Twelve cables and air tubes pass through a slit rubber plug at each end of a robot's conduit. A fixed holder backs one half of the plug. The part wanted here closes the other half and presses the rubber onto the lines.

- Plug: Ø30 and 8 mm wide between two lips of Ø33. It is to be squeezed to Ø28.
- Holder: 8 mm thick, with a half-round of Ø28 and a flat face through the plug's axis. In that face are two M3 threads, 19 mm to each side of the axis, at mid-thickness, 8 mm deep.
- Pull on the bundle: about 100 N.
- Fitted from the front with a hexagon key, after the lines are laid.
- Two per robot, so 1,000 a year. Dry, under covers.

The lips fix the thickness at 8 mm, so the outline can be laser cut straight from 8 mm plate. 6061-T6 needs no coating under the covers. Only the two screw holes are drilled afterwards.

The half-round has a radius of 14 mm and the cap closes flat on the holder. The squeeze from 30 to 28 mm is therefore set by the metal, however hard the screws are tightened.

The ears are 6 mm thick and reach 24 mm to each side. An M3 × 12 passes them and leaves 6 mm in the holder's thread. The body between them starts 3.5 mm from each screw's axis, which gives the 5.5 mm head 0.75 mm of room. Over the rubber the cap is 5 mm deep at its crown, between screws 38 mm apart. The outer corners are cut off.

The part in build123d (millimetres):

```python
"""Grip cap. Screwed home against the holder, it squeezes the rubber on every line."""

from build123d import *

UP = (Align.CENTER, Align.CENTER, Align.MIN)
SUB = Mode.SUBTRACT
CLEAR = {3: 3.4, 4: 4.5, 5: 5.5}
GRIP_BORE = 28
GRIP_T = 8
CLAMP_HALF, CLAMP_R, CLAMP_EAR, CLAMP_SCREW_Y = 24, 19, 6, 19
HOLDER_SCREW_Y = 10


def holes(points, d, low, high, mode=SUB):
    """Upright round holes, or with Mode.ADD pins, between two heights."""
    with Locations(*[(x, y, min(low, high)) for x, y in points]):
        Cylinder(d / 2, abs(high - low), align=UP, mode=mode)


CLAMP_FACE = Plane((0, 0, GRIP_T / 2), x_dir=(0, 1, 0), z_dir=(1, 0, 0))
CLAMP_SCREWS, HOLDER_SCREWS = [[(-y, 0), (y, 0)] for y in (CLAMP_SCREW_Y, HOLDER_SCREW_Y)]


def cap_outline():
    with BuildSketch() as outline:
        Rectangle(CLAMP_EAR, 2 * CLAMP_HALF, align=(Align.MIN, Align.CENTER))
        side = [(CLAMP_EAR, CLAMP_SCREW_Y - 3.5), (GRIP_BORE / 2, CLAMP_SCREW_Y - 3.5), (CLAMP_R, GRIP_BORE / 4)]
        Polygon(*[(x, -y) for x, y in side], *side[::-1], align=None)
        Circle(GRIP_BORE / 2, mode=SUB)
    return outline.sketch


with BuildPart() as cap:
    extrude(cap_outline(), GRIP_T, dir=(0, 0, 1))
    with Locations(CLAMP_FACE):
        holes(CLAMP_SCREWS, CLEAR[3], 0, CLAMP_EAR)

result = cap.part
```
